Carriage of a magnetic rodless air cylinder. Datum: middle of its bore; x along the tube, y to the back, z up.

- Inside: magnets and bushes 16.9 mm across, with spacers, fill x = ±16.75. A 1 mm circlip for a standard 17 mm bore holds each end against 55 N.
- Load: 0.4 kg on four M3 threads, 20 mm along x by 15 mm, on the front and on the top. Flat plates there must clear end covers at y = -11 and z = 13.
- Below: a rail at z = -13. Four pads, 0.8 mm thick, need 0.3 mm above it. They have ribbed 1.8 mm studs at x = ±16.2, y = ±5, and keys 2.8 mm wide and 1.7 mm high at y = ±8.5.
- A sensing magnet, 3 x 3 mm and 4 mm high, stands over one rear pad.
- Room: 40.8 mm along x; wall at y = 14.
- 10,000 a year; keep it light.

Bore, flats and pad grooves all run along x, so I use a hollow 6063-T6 extrusion, sawn to 38 mm, then bored, grooved, tapped and anodised.

The front stands at 12 mm and the top at 14 mm, each 1 mm proud of the covers. The underside is at 11.9 mm, which leaves the pads their 0.3 mm. Around the 17 mm bore the front wall is 3.5 mm thick. The M3 threads are 4 mm deep and sit beside the bore, so they don't reach it. The two upper front holes just break into the top ones.

The circlip grooves are 17.8 mm across. Their flank has 22 mm², so 55 N presses with 2.5 MPa.

Two grooves, 3.4 mm wide, key the pads. The rear one is 4.2 mm deep, for the sensing magnet. A relief between the pads saves a little weight; where a circlip groove crosses above it, 0.8 mm of metal remains.

CAD program (CadQuery, mm):

```python
"""Slider. Origin: the middle of the bore."""

import math
import cadquery as cq

M3 = (3, 0.5)
DRILL_ANGLE = 140
COVER_H = 26
MOUTH = 0.3  # lead-in chamfer of bores and threads
MAGNETS, MAGNET_T, YOKE_T = 4, 3, 1.5
STACK_L = MAGNETS * MAGNET_T + (MAGNETS + 1) * YOKE_T
SLIDER_L, SLIDER_W, SLIDER_TOP, SLIDER_CHAMFER = 38, 24, 14, 1
PAD_T, PAD_GAP = 0.8, 0.3  # the gap to the rail leaves about 3 degrees of roll play, of 6 allowed
SLIDER_BOTTOM = COVER_H / 2 - PAD_T - PAD_GAP
LOAD_PITCH_X, LOAD_PITCH_ACROSS = 20, 15  # standard face: 4 x M3 on 20 x 15, front and top
LOAD_THREAD_DEPTH, LOAD_DRILL_DEPTH = 4, 4.8
SLIDER_BORE = 17
BUSH_L = 6
SPACER_T = 1
CLIP_T, CLIP_GROOVE_D, CLIP_GROOVE_W = 1, 17.8, 1.1  # standard groove for a 17 bore
CLIP_X = STACK_L / 2 + BUSH_L + SPACER_T + CLIP_T - CLIP_GROOVE_W  # the groove's inner flank
KEY_Y = 8.5
KEY_W = 3.4
KEY_DEPTH = 2
RELIEF_W, RELIEF_DEPTH, RELIEF_R = 6.4, 2.2, 0.5  # between the pads
SENSE_H = 4
SENSE_PLAY = 0.2
PAD_X = 16.2
STUD_Y = 5
STUD_HOLE_D = 2
STUD_HOLE_DEPTH = 2.5


def tap_drill(thread):
    return round(thread[0] - thread[1], 2)


def drill_point(d):
    return d / 2 / math.tan(math.radians(DRILL_ANGLE / 2))


def round_piece(points):
    """A round piece about z, from the (diameter, z) points of half its section."""
    return (
        cq.Workplane("XZ")
        .polyline([(d / 2, z) for d, z in points])
        .close()
        .revolve(360, (0, 0, 0), (0, 1, 0))
        .val()
    )


def drilling(d, depth, mouth):
    """The room of a drilled hole from z = 0 down, with the drill's point and a 90 degree mouth."""
    return round_piece([(0, 0), (mouth, 0), (d, (d - mouth) / 2), (d, -depth),
                        (0, -depth - drill_point(d))])


def tapping(thread, depth, drill_depth):
    """The room of a chamfered, tapped hole from z = 0 down."""
    d, core = thread[0], tap_drill(thread)
    return round_piece([(0, 0), (d + 2 * MOUTH, 0), (d, -MOUTH), (d, -depth), (core, -depth),
                        (core, -drill_depth), (0, -drill_depth - drill_point(core))])


def at_points(places, tool):
    """The tool at each point of a workplane, with z along the workplane's normal."""
    return places.eachpoint(lambda loc: tool.moved(loc), useLocalCoordinates=True)


slider = (
    cq.Workplane("XY", origin=(0, 0, -SLIDER_BOTTOM))
    .box(SLIDER_L, SLIDER_W, SLIDER_TOP + SLIDER_BOTTOM, centered=(True, True, False))
    .edges("|X")
    .chamfer(SLIDER_CHAMFER)
    .faces(">X")
    .workplane(origin=(0, 0, 0))
    .hole(SLIDER_BORE)
    .edges("%CIRCLE")
    .chamfer(MOUTH)
)

front_groove = cq.Workplane("XY", origin=(0, -KEY_Y, -SLIDER_BOTTOM)).box(
    SLIDER_L, KEY_W, 2 * KEY_DEPTH
)
# the rear groove is deeper, for the sensing magnet
rear_groove = (
    cq.Workplane("XY", origin=(0, KEY_Y, -SLIDER_BOTTOM))
    .box(SLIDER_L, KEY_W, 2 * (SENSE_H + SENSE_PLAY))
    .edges("|X")
    .fillet(RELIEF_R)
)
relief = (
    cq.Workplane("XY", origin=(0, 0, -SLIDER_BOTTOM))
    .box(SLIDER_L, RELIEF_W, 2 * RELIEF_DEPTH)
    .edges("|X")
    .fillet(RELIEF_R)
)
slider = slider.cut(front_groove).cut(rear_groove).cut(relief)

for x in (CLIP_X, -CLIP_X - CLIP_GROOVE_W):
    slider = slider.cut(
        cq.Workplane("YZ", origin=(x, 0, 0)).circle(CLIP_GROOVE_D / 2).extrude(CLIP_GROOVE_W)
    )

load_thread = tapping(M3, LOAD_THREAD_DEPTH, LOAD_DRILL_DEPTH)
for face in (
    cq.Workplane("XZ", origin=(0, -SLIDER_W / 2, 0)),
    cq.Workplane("XY", origin=(0, 0, SLIDER_TOP)),
):
    slider = slider.cut(
        at_points(face.rarray(LOAD_PITCH_X, LOAD_PITCH_ACROSS, 2, 2), load_thread)
    )

underside = cq.Workplane(cq.Plane((0, 0, -SLIDER_BOTTOM), (1, 0, 0), (0, 0, -1)))
stud_hole = drilling(STUD_HOLE_D, STUD_HOLE_DEPTH, STUD_HOLE_D + 2 * MOUTH)
slider = slider.cut(at_points(underside.rarray(2 * PAD_X, 2 * STUD_Y, 2, 2), stud_hole))

result = slider
```
